One of these sits behind each port of a duplex fibre module, a million a year in all. It holds fibre ferrule, lens and laser or receiver can on one axis. Measure in mm along that axis from the ferrule's stop, rearwards positive.

- Ferrule: 1.25 across, pressing rearwards with 6 N. The plug leaves 3.1 round it, and a dust plug reaches to -4.3.
- Lens: 2.2 across, from 0.9 to 3.0.
- Can: 4.6 across, front at 3.3, its 5.4 rim at 6.0. It is shifted 0.08 across and 0.2 along to align it.
- Bulkhead: 0.8 to 1.6, hole 4.0. The barrel enters from behind and must not be squeezed.
- A steel plate with 3.1 wide notches, from 0 to 0.8, slides in afterwards and must take the 6 N.

The twin's axis is 6.25 away. Temperature reaches 85 °C.

Alignment has to survive heat and a steady push, so the barrel is PPS with 40% glass, injection moulded: two halves for the outside, one core pin for the ferrule's bore and one for the lens and can seats.

The bore is 1.255 mm over 4.0 mm. With a 2.95 mm outside the wall is 0.85 mm; round the can it is about 0.7 mm. The ferrule stops on a ring round a 0.5 mm aperture that widens to 1.0 mm at the lens.

The 3.8 mm collar passes the 4.0 mm hole. Behind it a 3.0 mm waist takes the notched plate, so the push goes from collar to plate. The neck is 3.92 mm and the shoulder sits 0.08 mm behind the bulkhead, which leaves play both ways.

The rear is 6.2 mm across, 0.05 mm clear of its twin, with a pocket of 4.76 mm for shifting the can. A 5.2 mm step ahead of it fits nothing and carries the gate.

CAD program (FreeCAD, mm):

```python
"""Ferrule barrel. Centres the ferrule, the lens and the can on one axis. The shop moulds no clear, heat-proof wall as thin as the LC nose,
so barrel and lens are two pieces. The axis is Y, rearwards positive, counted from the module's front: the ferrule's stop is at y = 13.3"""

import FreeCAD as App
import Part
from FreeCAD import Vector

CATCH = 3.4
FERRULE_STOP, FERRULE_BORE, FERRULE_L = CATCH + 9.9, 1.255, 4.0
PLAY = 0.05
BULKHEAD_Y, NECK_D = (14.1, 14.9), 4.0
RETAINER_T = 0.8
BARREL_NOSE_D, COLLAR_D, COLLAR_T, WAIST_D = 2.95, 3.8, 0.8, 3.0
BARREL_PLAY = 0.08  # in the bulkhead, across and along, so that nothing squeezes the lens
STEP_D, STEP_END, BARREL_D, BARREL_END = 5.2, 15.7, 6.2, 18.9  # the step keeps the gate's stub clear
CAN_D = 4.6
LENS_Y = (14.2, 16.3)
LENS_D = 2.2
GLUE = 0.015
APERTURE_D = (0.5, 1.0)  # the ferrule's end rests round it
POCKET_FLOOR, ALIGN = 16.4, 0.08  # the can is aligned within ALIGN across and 0.2 along, then glued

tip, waist, neck, shoulder = FERRULE_STOP - FERRULE_L, BULKHEAD_Y[0] - RETAINER_T, BULKHEAD_Y[0], BULKHEAD_Y[1] + BARREL_PLAY
nose, bore, seat, pocket, pilot = BARREL_NOSE_D / 2, FERRULE_BORE / 2, LENS_D / 2 + GLUE, CAN_D / 2 + ALIGN, (NECK_D - BARREL_PLAY) / 2
profile = [
    (nose - 0.1, tip), (nose, tip + 0.2), (nose, waist - COLLAR_T), (COLLAR_D / 2, waist - COLLAR_T), (COLLAR_D / 2, waist - 0.1),
    (COLLAR_D / 2 - 0.1, waist), (WAIST_D / 2, waist), (WAIST_D / 2, neck + PLAY), (pilot - 0.1, neck + PLAY), (pilot, neck + 0.2),
    (pilot, shoulder), (STEP_D / 2, shoulder), (STEP_D / 2, STEP_END), (BARREL_D / 2, STEP_END), (BARREL_D / 2, BARREL_END),
    (pocket + 0.03, BARREL_END), (pocket, POCKET_FLOOR), (seat + 0.2, POCKET_FLOOR), (seat, POCKET_FLOOR - 0.6), (seat, LENS_Y[0]),
    (APERTURE_D[1] / 2, LENS_Y[0]), (APERTURE_D[0] / 2, FERRULE_STOP), (bore, FERRULE_STOP), (bore, tip + 0.15), (bore + 0.15, tip),
]
outline = Part.makePolygon([Vector(x, y, 0) for x, y in profile + profile[:1]])
barrel = Part.Face(outline).revolve(Vector(0, 0, 0), Vector(0, 1, 0), 360)

result = barrel
Part.show(result)
```
